- Job: frame of a hand chain tool. It holds a chain in line with a pushing screw and takes the thrust.
- Datum: screw axis at the outer face; x runs inward, y toward the handle.
- Screw: M8 x 1. A 9.5 mm collar stops at x = 0, a 6.4 mm nose then reaches x = 25.8, and a 3.3 mm pin x = 35.8.
- Chain: pitch 12.7, rollers to 7.8, inside width 2.4 or 3.4, plates 1 thick and to 9.8 deep, rivets to 3.65 x 9 mm. A 10-speed chain, 4.04 mm from outer plate to opposite inner plate, must also open.
- Handle: neck centred at x = 22.5, y = 19. Oval recess 17 x 12.9, 1.5 deep, leaning in 8°; then grooves 12.85 x 3.45, narrowing 0.6° a side, 61 deep in all; their mouth is flared to 14 x 4.6, at 30° a side, and clears a 0.5 mm fillet at the tang's root. Polypropylene.
- Loads: 2.5 kN on a rivet; 1.4 kN on a stiff link, held by its inner plates; 3.5 N m; 300 N handle pull.
- Room: 50 mm along x.
- Oil and damp. 100,000 a year.

The stiff link decides the material. Its support must enter 2.4 mm, so that cradle is 2.1 mm thick, and 1.4 kN gives 790 MPa at its root. I choose 42CrMo4, investment cast, hardened to about 40 HRC and painted.

The anvil's face is at 35 mm, so the pin ends 0.8 mm beyond it. A second cradle, 1.5 mm thick and 2.3 mm from the anvil, only locates. Two plates fit the slot, and its screw-side face, 3.8 mm from the anvil, lets the 10-speed chain land there. Both hollows are 8.05 mm wide with floors 3.9 mm below the axis, which centres a 7.8 mm roller.

The body swells to 13.5 mm under the cradles and still clears the next rollers. The block gives 19 mm of thread, tapped in a jig that locates on the cradles.

The tang is 13 x 3.6 x 36 mm, 0.15 mm over its grooves, with seven 0.4 mm barbs on each edge. An oval bolster closes the neck and stops the press.

The part in FreeCAD (millimetres):

```python
"""Body. The origin is the brief's datum, but X and Y run the other way: the body lies toward -X and the handle toward -Y."""

import math
import FreeCAD as App
import Part
from FreeCAD import Vector

ROLLER_D = 7.8  # the largest roller of an ISO 9633 chain, 1/2 x 3/32 inch
THREAD_D = 8
BODY_L, BLOCK_L, BLOCK_TOP = 42, 19, 6.2
BODY_T, BODY_TAPER = 10.4, 5  # thickness at the screw's axis, and the lean of each face toward the grip
HEEL_Y, HEEL_R, CHIN_Y, CHIN_R = -12.5, 8, -11.5, 3  # the lower corners, under the block and under the anvil
GRIP_X, FOOT_Y, FOOT_W = -22.5, -19, 13
ANVIL_X, ANVIL_TOP, ANVIL_R = -35, 4, 2
FLOOR_Y, ROOT_R, EDGE_R = -5.5, 0.8, 0.5  # the gap's floor clears chain plates 9.8 deep
SWELL_T, SWELL_Y, SWELL_R = 13.5, -3.5, 18  # the body swells under the anvil and both cradles
SWELL_END, SWELL_SLOPE, BLEND_R = -23.6, 25, 2
PLATE_SLOT, OUTER_T = 2.3, 1.5  # the slot between anvil and outer cradle, and that cradle's thickness
CRADLES = {ANVIL_X + PLATE_SLOT + OUTER_T / 2: OUTER_T, -25: 2.1}  # thickness by x
HORN_TOP, HORN_R = 0, 0.6
HOLLOW_D = ROLLER_D + 0.25  # takes the roller as cast; its floor sets the rivet on the axis, and the inner plate's end bears on its rim
EXIT_W, EXIT_FLARE = 4.2, 1  # the anvil's slot passes a 3.65 rivet
MOUTH_D = 8.2  # countersink of the thread
BOLSTER_W, BOLSTER_L, BOLSTER_TAPER = 17, 1.5, 8  # lies flush in the grip's neck, shuts its socket and stops the press
TANG_W, TANG_T, TANG_L, TANG_R, TANG_CHAMFER = 13, 3.6, 36, 0.8, 0.4  # a flat tang, tapered like its socket
BARB_Y, BARB_L, BARB_H = range(10, TANG_L, 4), 2, 0.4  # saw teeth on both its edges bite into the grip
GRIP_OVAL = 0.76
SOCKET_DRAFT = 0.6


def slope(degrees):
    return math.tan(math.radians(degrees))


def flank(y):
    """The point of the body's upper face at y, as (y, z)."""
    return y, BODY_T / 2 + y * slope(BODY_TAPER)


def make_prism(points, direction):
    """The closed polygon through the points, extruded."""
    return Part.Face(Part.makePolygon(points + points[:1])).extrude(direction)


def make_slot(x, length, y, width):
    """A slot along X whose round floor is centred at y, open toward +Y."""
    r, top = width / 2, 2 * BLOCK_TOP
    floor = Part.Arc(Vector(x, y, -r), Vector(x, y - r, 0), Vector(x, y, r)).toShape()
    sides = Part.makePolygon([Vector(x, y, r), Vector(x, top, r), Vector(x, top, -r), Vector(x, y, -r)])
    return Part.Face(Part.Wire([floor] + sides.Edges)).extrude(Vector(length, 0, 0))


def make_chain_way():
    """The room for the chain's roller and the leaving rivet, open toward +Y."""
    exit_l = BODY_L + ANVIL_X + ROOT_R
    rivet_slot = make_slot(-BODY_L, exit_l, 0, EXIT_W)
    flare = make_prism([
        Vector(-BODY_L, ANVIL_TOP - EXIT_FLARE, -EXIT_W / 2),
        Vector(-BODY_L, ANVIL_TOP + EXIT_FLARE, -EXIT_W / 2 - 2 * EXIT_FLARE),
        Vector(-BODY_L, ANVIL_TOP + EXIT_FLARE, EXIT_W / 2 + 2 * EXIT_FLARE),
        Vector(-BODY_L, ANVIL_TOP - EXIT_FLARE, EXIT_W / 2),
    ], Vector(exit_l, 0, 0))
    hollow_y = (HOLLOW_D - ROLLER_D) / 2
    hollow = make_slot(ANVIL_X + ROOT_R, -ANVIL_X - BLOCK_L - 2 * ROOT_R, hollow_y, HOLLOW_D)
    return rivet_slot.fuse(flare).fuse(hollow)


def tang_section(y, bite=0):
    """The tang's outline at depth y in the grip."""
    lean = (y - BOLSTER_L) * slope(SOCKET_DRAFT)
    width, thickness, radius = TANG_W + 2 * (bite - lean), TANG_T - 2 * lean, TANG_R - lean
    x, z = width / 2 - radius, thickness / 2 - radius
    corners = []
    for middle, cx, cz in ((45, x, z), (135, -x, z), (225, -x, -z), (315, x, -z)):
        angles = [math.radians(middle + a) for a in (-45, 0, 45)]
        corners.append(Part.Arc(*[
            Vector(cx + radius * math.cos(a), -y, cz + radius * math.sin(a)) for a in angles
        ]))
    edges = []
    for corner, following in zip(corners, corners[1:] + corners[:1]):
        edges += [corner.toShape(), Part.LineSegment(corner.EndPoint, following.StartPoint).toShape()]
    return Part.Wire(edges)


def make_oval(y, a, b):
    """An ellipse at depth y, with half axes a along X and b along Z."""
    return Part.Wire(Part.Ellipse(Vector(a, -y, 0), Vector(0, -y, b), Vector(0, -y, 0)).toShape())


def make_bolster():
    """An oval plate whose rim leans in, to lead it into the grip's neck."""
    lean = BOLSTER_L * slope(BOLSTER_TAPER)
    return Part.makeLoft([
        make_oval(0, BOLSTER_W / 2, BOLSTER_W * GRIP_OVAL / 2),
        make_oval(BOLSTER_L, BOLSTER_W / 2 - lean, BOLSTER_W * GRIP_OVAL / 2 - lean),
    ], True, True)


def make_tang():
    """An oval bolster and a flat tang with barbed edges."""
    blade = Part.makeLoft([tang_section(BOLSTER_L), tang_section(BOLSTER_L + TANG_L)], True, True)
    tang = make_bolster().fuse(blade).removeSplitter()
    root = [
        e for face in tang.Faces for wire in face.Wires
        if not wire.isSame(face.OuterWire) for e in wire.Edges
    ]
    tang = tang.makeFillet(EDGE_R, root)
    tip = min(tang.Faces, key=lambda f: f.CenterOfMass.y)
    tang = tang.makeChamfer(TANG_CHAMFER, tip.Edges)
    for y in BARB_Y:
        barb = Part.makeLoft([tang_section(y, BARB_H), tang_section(y + BARB_L)], True, True)
        tang = tang.fuse(barb).removeSplitter()
    return tang


def fillet_uprights(shape, radius, levels):
    """Round the outline's upright edges that stand at the given y levels."""
    edges = [
        e for e in shape.Edges
        if abs(e.CenterOfMass.z - SWELL_T / 2) < 0.01 and round(e.CenterOfMass.y, 2) in levels
    ]
    return shape.makeFillet(radius, edges)


def make_outline():
    """The outline, with anvil, cradles and block."""
    outline = make_prism([Vector(x, y, 0) for x, y in (
        (0, BLOCK_TOP), (-BLOCK_L, BLOCK_TOP), (-BLOCK_L, FLOOR_Y), (ANVIL_X, FLOOR_Y), (ANVIL_X, ANVIL_TOP), (-BODY_L, ANVIL_TOP),
        (-BODY_L, CHIN_Y), (GRIP_X - FOOT_W / 2, FOOT_Y), (GRIP_X + FOOT_W / 2, FOOT_Y), (0, HEEL_Y),
    )], Vector(0, 0, SWELL_T))
    for x, thickness in CRADLES.items():
        cradle = Part.makeBox(thickness, HORN_TOP - FLOOR_Y, SWELL_T, Vector(x - thickness / 2, FLOOR_Y, 0))
        outline = outline.fuse(cradle).removeSplitter()
    for x, y, radius in (
        (0, HEEL_Y, HEEL_R),
        (-BODY_L, CHIN_Y, CHIN_R),
        (-BODY_L, ANVIL_TOP, ANVIL_R),
        (ANVIL_X, ANVIL_TOP, ROOT_R),
    ):
        corner = Vector(x, y, SWELL_T / 2)
        edge = min(outline.Edges, key=lambda e: e.CenterOfMass.distanceToPoint(corner))
        outline = outline.makeFillet(radius, [edge])
    outline = fillet_uprights(outline, HORN_R, (HORN_TOP,))
    return fillet_uprights(outline, ROOT_R, (FLOOR_Y, BLOCK_TOP, FOOT_Y))


def make_casting():
    """The body before its thread is cut."""
    # Upper half: the swell round the chain's seat, blended into the tapered flank
    half_chord = math.sqrt(SWELL_R**2 - (SWELL_R - SWELL_T / 2) ** 2)
    drop = BODY_L * slope(SWELL_SLOPE)
    under_slope = make_prism([
        Vector(SWELL_END - BODY_L, -BODY_L, SWELL_T / 2 + drop),
        Vector(SWELL_END - BODY_L, -BODY_L, SWELL_T / 2 - drop),
        Vector(SWELL_END + BODY_L, -BODY_L, SWELL_T / 2 - drop),
    ], Vector(0, 2 * BODY_L, 0))
    start, end = Vector(0, SWELL_Y - half_chord, 0), Vector(0, SWELL_Y + half_chord, 0)
    arc = Part.Arc(start, Vector(0, SWELL_Y, SWELL_T / 2), end)
    chord = Part.LineSegment(end, start)
    swell = Part.Face(Part.Wire([arc.toShape(), chord.toShape()])).extrude(Vector(-BODY_L - 1, 0, 0))
    swell = swell.common(under_slope)
    swell = swell.makeFillet(BLEND_R, [e for e in swell.Edges if isinstance(e.Curve, Part.Ellipse)])
    wedge = make_prism([
        Vector(0, FOOT_Y, 0),
        Vector(0, FOOT_Y + BODY_L, 0),
        Vector(0, *flank(FOOT_Y + BODY_L)),
        Vector(0, *flank(FOOT_Y)),
    ], Vector(-BODY_L - 1, 0, 0))

    def meets_flank(edge):
        """Whether the edge is where the swell rises from the flank."""
        c = edge.CenterOfMass
        inside = -BODY_L < c.x < -1 and FOOT_Y + 0.1 < c.y < FOOT_Y + BODY_L - 0.1
        return inside and abs(c.z - flank(c.y)[1]) < 0.01

    body = swell.fuse(wedge).removeSplitter()
    body = body.makeFillet(BLEND_R, [e for e in body.Edges if meets_flank(e)])
    body = body.common(make_outline())
    # The walls rise from z = 0; their upper edges are rounded
    walls = [f for f in body.Faces if min(v.Z for v in f.Vertexes) < 1 < max(v.Z for v in f.Vertexes)]
    rim = [e for f in walls for e in f.Edges if min(v.Z for v in e.Vertexes) > 1]
    body = body.makeFillet(EDGE_R, rim)
    body = body.fuse(body.mirror(Vector(0, 0, 0), Vector(0, 0, 1))).removeSplitter()
    tang = make_tang().translated(Vector(GRIP_X, FOOT_Y, 0))
    return body.cut(make_chain_way()).fuse(tang).removeSplitter()


bore = Part.makeCylinder(THREAD_D / 2, BLOCK_L, Vector(0, 0, 0), Vector(-1, 0, 0))
mouth = Part.makeCone(MOUTH_D / 2, 0, MOUTH_D / 2, Vector(0, 0, 0), Vector(-1, 0, 0))
result = make_casting().cut(bore).cut(mouth)
Part.show(result)
```
